Lower half of an ROV's flooded fairing. Positions in mm: x from the centreline, y aft, z up from the ground.

- Cover frame ribs at y -118, -3 and 189: half-widths 138, 164 and 138, undersides z 94.
- Meet the upper cover along (y, z): (-168, 292), (170, 317), (198, 314), (264, 246), (330, 246).
- M5 screws from below: x ±79 at each rib, and ±97 at the rear two, where skid hangers sit underneath.
- Clear a fourth rib at y 270, which takes no screws: half-width 83 below its ears, underside z 141.
- Clear the foam floats that fill the space between the ribs and ahead of the first, undersides z 95 to 99 over the flat floor.
- Pass, on each side (y, z): a 20 mm strut at (17, 267); a strut socket 33 long and 42 high at (290, 243), with the fourth rib's ear just ahead of it, y 266 to 274; 28 × 20 tool port flanges at (-29, 262) and (-92, 178), whose long sides fall 59° aft and 33° forward, and reach 18 mm uphill and 10 mm downhill of those points.
- Pass, at the bow (x, z): 15 mm plugs at (±91, 166) and (0, 138); 12 mm posts at (±45, 140).
- Carry a velocity log below: four M4 screws on a 60 circle at y 108, a 15 mm plug in the middle.
- Leave the stern open for a 130 mm capsule on the axis at z 246, with a 5 mm high rail beneath it.
- Leave the bow open for the 140 mm hull on the same axis, and for the front strut sockets at x ±74 to ±116, z 218 to 258.
- Stop short of the nose cowl's back edge, which stands at y -168.6 at z 294 and leans 2° aft on its way down.
- Flood and drain quickly; stand sun and salt water.
- 300 a year.

The shell carries no sea pressure, since it floods, so it only has to keep its shape and stand knocks and sun. ASA does that without paint. With this many openings, trimming thermoformed sheet by hand 300 times a year would cost more labour than I want, so it is injection moulded with a 3 mm wall.

The joint follows the shoulder, so the tub draws from its mould with at least 1.5° of draft. The openings in the flanks and bow can't draw that way. They are formed by one slide for each flank and one for the bow, and they widen outward. The main strut's window is a little over 50 × 36 mm. The rear struts' sockets lie on the joint line, so they get open notches that need no slide.

The floor is flat at z 91 to 94 and clamped between ribs and hangers, so the screws carry the skid and the plastic is only squeezed. Its M5 holes are 6 mm wide, which leaves play for shrinkage. Twelve slots, 44 × 6 mm, open about 31 cm² of the floor. The floats lie only 1.3 to 2.7 mm above them. Between the first two ribs, water gets under the float only along its flanks, 2 × 106 × 1.8 mm, and through a 1 mm gap at its front, 235 mm wide: about 6 cm² for eight slots. The other four add 10 cm² at most, so about 16 cm² is what counts for draining.

CAD program (CadQuery, mm):

```python
"""Lower shell."""

import math
import cadquery as cq

X, Y = cq.Vector(1, 0, 0), cq.Vector(0, 1, 0)
SIDES = (1, -1)  # port, starboard
CLEAR = {2: 2.4, 2.5: 2.9, 3: 3.4, 4: 4.5, 5: 5.5, 6: 6.6, 8: 9}


def sin(degrees):
    return math.sin(math.radians(degrees))


def cos(degrees):
    return math.cos(math.radians(degrees))


def tan(degrees):
    return math.tan(math.radians(degrees))


def ring_of(radius, count, first=0):
    return [(radius * cos(first + 360 * k / count), radius * sin(first + 360 * k / count)) for k in range(count)]


def frame(origin, z, x):
    return cq.Plane(cq.Vector(*origin), x, z)


WALL = 3
DRAFT = 2
AXIS_Z = 246  # hull and capsule lie on one axis
FLOOR_Z = 91
SEAM_Y = -168
SEAM_Z = 294
STERN_Y = 330
PARTING = [(-200, 290), (170, 317), (198, 314), (264, AXIS_Z), (400, AXIS_Z)]  # y, z of the joint, laid along the shoulder so that both shells draw
SKIRT_LEAN = 0.06
BODY_ROWS = [  # y; shoulder x, z; slope x, z; crown x, z; foot of the flank x, z; belly x
    (-180, 127, 295, 78, 321, 27, 336, 123, 200, 113),
    (-150, 140, 297, 84, 325, 29, 342, 133, 200, 125),
    (-118, 149, 299, 88, 328, 30, 348, 140, 201, 135),
    (-60, 162, 303, 94, 338, 33, 360, 148, 200, 140),
    (0, 175, 307, 100, 345, 35, 361.5, 155, 191, 141),
    (71, 190, 312, 106, 351, 35, 361.5, 159, 186, 141),
    (135, 202, 317, 112, 353, 31, 364, 159, 184, 141),
    (158, 197, 319, 109, 351, 29, 364, 154, 184, 140),
    (185, 160, 321, 88, 347, 27, 363, 141, 186, 133),
    (207, 130, 317, 69, 345, 26, 361.5, 122, 188, 115),
    (236, 110, 307, 57, 342, 25, 359, 104, 190, 96),
    (274, 98, 295, 48, 337, 22, 359, 91, 190, 84),
    (302, 91, 286, 42, 331, 12, 364, 85, 190, 78),
    (342, 79, 272, 34, 320, 8, 360, 75, 190, 69),
]
BELLY_CREASE_Z = 138
BOW_KNEE_Z, BOW_FOOT_Y, BOW_SILL_Z = 165, -130, 205  # the lower shell's front wall
RAMP_Y, RAMP_Z = 215, 166  # the belly rises to the stern
MAIN_WINDOW, STERN_NOTCH = (50, 36), (262, 313, 26)  # round the struts: length, height; from y, to y, half height
DRAINS = [(x, y) for x in (-45, 45) for y in (-90, -70, -50, -30, 25, 45)]
RIB_T = 8
RIB_Y = (-118, -3, 189, 270)
SPACER_D = 12
STRUT_START = 13
SOCKET_T = 33
SOCKET_DEPTH = 27
PORT_AXIS = 22
PORT_SPOTS = [(150, 262, 1, -1, -59), (130, 178, 0, 1, -147)]  # block's face x, z, rib, its side, way of the barrel from aft
PORT_OPENING = (34, 24)
PLUG_WAY = 16
HULL_R = 70
CAP_Y = RIB_Y[1] + RIB_T / 2
LAMP_X = 91
LAMP_Z = 153
LAMP_LEAD = 13
YOKE_POST = (45, 140)
FRONT_LOG_Z = 138
DOWN_LOG_Y = 108
HANGER_SCREW_X = (79, 97)
MAIN_RISE = 10
MAIN_ROOT_Z, MAIN_STRUT = 278, 91  # where the main strut meets its pod; its length


def toward(a, b, distance):
    f = distance / math.dist(a[:2], b[:2])
    return (a[0] + (b[0] - a[0]) * f, a[1] + (b[1] - a[1]) * f)


def both_sides(half):
    return half + [(-x, z) for x, z in reversed(half)]


def side_prism(corners, half=500):
    """What lies within a side view of (y, z) or (y, z, radius) corners."""
    prism = cq.Workplane("YZ", origin=(-half, 0, 0)).polyline([corner[:2] for corner in corners]).close().extrude(2 * half)
    for y, z, *radius in corners:
        if radius:
            prism = prism.edges(cq.selectors.NearestToPointSelector((0, y, z))).fillet(radius[0])
    return prism


def taper(place, width, height, radius, length, draft=DRAFT):
    """A rounded block that grows by its draft along the place's z."""
    grow = length * tan(draft)
    start = cq.Sketch().rect(width, height).vertices().fillet(radius)
    end = cq.Sketch().rect(width + 2 * grow, height + 2 * grow).vertices().fillet(radius + grow)
    return cq.Workplane(place).placeSketch(start, end.moved(cq.Location(cq.Vector(0, 0, length)))).loft(ruled=True)


def pin(at, along, d, length, draft=DRAFT):
    """A round pin that grows by its draft."""
    return cq.Solid.makeCone(d / 2, d / 2 + length * tan(draft), length, cq.Vector(*at), along)


def along(rows, y):
    """The row at y, on curves that pass through the rows and never overshoot them."""
    rates = [[(v - u) / (b[0] - a[0]) for u, v in zip(a, b)] for a, b in zip(rows, rows[1:])]
    slopes = [rates[0], *([2 * p * q / (p + q) if p * q > 0 else 0 for p, q in zip(a, b)] for a, b in zip(rates, rates[1:])), rates[-1]]
    k = max(min(sum(row[0] <= y for row in rows), len(rows) - 1) - 1, 0)
    h = rows[k + 1][0] - rows[k][0]
    t = (y - rows[k][0]) / h
    return [(1 + 2 * t) * (1 - t) ** 2 * a + t * (1 - t) ** 2 * h * p + t * t * (3 - 2 * t) * b + t * t * (t - 1) * h * q
            for a, b, p, q in zip(rows[k], rows[k + 1], slopes[k], slopes[k + 1])]


def parting_z(y):
    (a, za), (b, zb) = next(pair for pair in zip(PARTING, PARTING[1:]) if y <= pair[1][0])
    return za + (zb - za) * (y - a) / (b - a)


def seam(z, ahead=0):
    return (SEAM_Y - ahead + (SEAM_Z - z) * tan(DRAFT), z)


def tub_net(y):
    """Control points of half the lower shell's section, from above the joint to below the floor."""
    _, width, *_, xf, zf, xb = along(BODY_ROWS, y)
    joint, crease = parting_z(y), BELLY_CREASE_Z
    side = [(width + SKIRT_LEAN * up, joint + up) for up in (40, 12, -3, -9)]
    flank = [(xf + 1.5, zf + 30), (xf + 0.4, zf + 6), (xf, zf), (xb + 2.2, zf - 11), (xb + 1.6, zf - 18)]
    belly = [(xb + 0.4, crease + 5), (xb, crease), (xb - 0.5, crease - 5), (xb - 3, FLOOR_Z + 14), (xb - 3.6, FLOOR_Z + 4)]
    return [*side, *flank, *belly, (xb - 14, FLOOR_Z - 12), (xb - 30, FLOOR_Z - 28), (xb / 3, FLOOR_Z - 28)]


def inset(y, wall):
    """The net moved in by a wall, square to the surface."""
    here, ahead, behind = tub_net(y), tub_net(y + 2), tub_net(y - 2)
    points = []
    for k, (x, z) in enumerate(here):
        v = toward((x, z), here[k + 1] if k + 1 < len(here) else (-x, z), 1)
        u = toward((x, z), here[k - 1], 1) if k else (2 * x - v[0], 2 * z - v[1])
        chord = math.dist(u, v)
        nx, nz = (v[1] - u[1]) / chord, (u[0] - v[0]) / chord
        sweep = ((ahead[k][0] - behind[k][0]) * nx + (ahead[k][1] - behind[k][1]) * nz) / 4
        step = wall * math.hypot(1, sweep) * 2 / chord
        points.append((x + nx * step, z + nz * step))
    return points


def section(poles):
    """A quadratic B-spline with these poles and evenly spaced knots, closed by a line."""
    last = len(poles) - 2
    curve = cq.Edge.makeSpline([poles[0], poles[len(poles) // 2], poles[-1]], parameters=[0.0, last / 2, float(last)])
    spline = curve._geomAdaptor().BSpline()  # three points give a single quadratic span, which the knots divide
    for knot in range(1, last):
        spline.InsertKnot(float(knot), 1, 0.0, True)
    for k, pole in enumerate(poles, 1):
        spline.SetPole(k, pole.toPnt())
    return cq.Wire.assembleEdges([curve, cq.Edge.makeLine(poles[-1], poles[0])])


def skin(wall=0):
    """A smooth solid through the net's sections, a wall inside the outer surface."""
    count = 44
    sections = []
    for k in range(count + 1):
        y = BODY_ROWS[0][0] + (BODY_ROWS[-1][0] - BODY_ROWS[0][0]) * k / count
        sections.append(section([cq.Vector(x, y, z) for x, z in both_sides(inset(y, wall))]))
    return cq.Workplane(obj=cq.Solid.makeLoft(sections))


JOINT_LINE = [seam(parting_z(SEAM_Y)), *PARTING[1:-1], (STERN_Y, AXIS_Z)]
FLOOR_SCREWS = [(s * x, y) for y in RIB_Y[1:3] for s in SIDES for x in HANGER_SCREW_X]
BOW_SCREWS = [(s * HANGER_SCREW_X[0], RIB_Y[0]) for s in SIDES]
DOWN_LOG_SCREWS = [(x, DOWN_LOG_Y + y) for x, y in ring_of(30, 4, 45)]


def stern_z(z):
    return (STERN_Y - abs(z - AXIS_Z) * tan(DRAFT + 1), z)


def stern_notches():
    """Round the rear struts, from the joint down."""
    y0, y1, half = STERN_NOTCH
    lean = (half + 10) * tan(DRAFT + 1)
    return side_prism([(y0 - lean, AXIS_Z + 10), (y0, AXIS_Z - half, 6), (y1, AXIS_Z - half, 6), (y1 + lean, AXIS_Z + 10)], 140)


def tub_floor(wall):
    """Side view of the lower shell from the bow's knee to the top of the ramp, a wall inside it."""
    return [(seam(BOW_KNEE_Z)[0] + wall, BOW_KNEE_Z + 0.2 * wall, 24 - wall), (BOW_FOOT_Y + 0.63 * wall, FLOOR_Z + wall, 9 - wall),
            (RAMP_Y - 0.3 * wall, FLOOR_Z + wall, 40 - wall), stern_z(RAMP_Z + 1.2 * wall)]


def tub_view(wall=0):
    """The lower shell's side view; with a wall, that of the room in it, which is open above the bow's sill and at the stern."""
    *floor, ramp = tub_floor(wall)
    if wall:
        return side_prism([(-200, 400), (-200, BOW_SILL_Z), seam(BOW_SILL_Z, -wall), *floor, toward(ramp, floor[-1], -40), (360, 400)])
    return side_prism([*reversed(JOINT_LINE), *floor, ramp])


def flank_openings(side):
    """Where the main strut and two tool ports pass the flank."""
    strut_y = CAP_Y + SOCKET_T / 2
    strut_z = MAIN_ROOT_Z - (STRUT_START + MAIN_STRUT - SOCKET_DEPTH - 14) * sin(MAIN_RISE)
    openings = [taper(frame((side * 130, strut_y + 4, strut_z), X * side, Y), *MAIN_WINDOW, 9, 100)]
    for x, z, rib, way, barrel in PORT_SPOTS:
        base = RIB_Y[rib] + way * RIB_T / 2
        port = frame((side * x, base + way * PORT_AXIS, z), X * side, cq.Vector(0, cos(barrel), sin(barrel)))
        place = cq.Plane(port.toWorldCoords((-4, 0, -10)), port.xDir, port.zDir)
        openings.append(taper(place, *PORT_OPENING, 9, 115))
    return openings


def bow_openings():
    """For the lamps' and the forward log's leads, and the posts of the lamp yoke."""
    spots = [*[(s * LAMP_X, LAMP_Z + LAMP_LEAD, PLUG_WAY) for s in SIDES], *[(s * YOKE_POST[0], YOKE_POST[1], SPACER_D + 2.5) for s in SIDES], (0, FRONT_LOG_Z, PLUG_WAY)]
    return [pin((x, RIB_Y[0] - 15, z), Y * -1, d, 60) for x, z, d in spots]


def hull_notch():
    return cq.Workplane("XZ", origin=(0, SEAM_Y - 10, AXIS_Z)).circle(HULL_R + 4).extrude(-30)


def make_lower_shell():
    shell = skin().intersect(tub_view())
    shell = shell.cut(skin(WALL).intersect(tub_view(WALL)))
    shell = shell.cut(hull_notch()).cut(stern_notches())
    for opening in [*flank_openings(1), *flank_openings(-1), *bow_openings()]:
        shell = shell.cut(opening)
    holes = (  # screw holes and drains
        cq.Workplane("XY", origin=(0, 0, FLOOR_Z))
        .pushPoints(FLOOR_SCREWS + BOW_SCREWS)
        .circle(CLEAR[5] / 2 + 0.25)
        .pushPoints(DOWN_LOG_SCREWS)
        .circle(CLEAR[4] / 2)
        .pushPoints([(0, DOWN_LOG_Y)])
        .circle(PLUG_WAY / 2)
        .pushPoints(DRAINS)
        .slot2D(44, 6)
        .extrude(WALL)
    )
    return shell.cut(holes)


result = make_lower_shell()
```
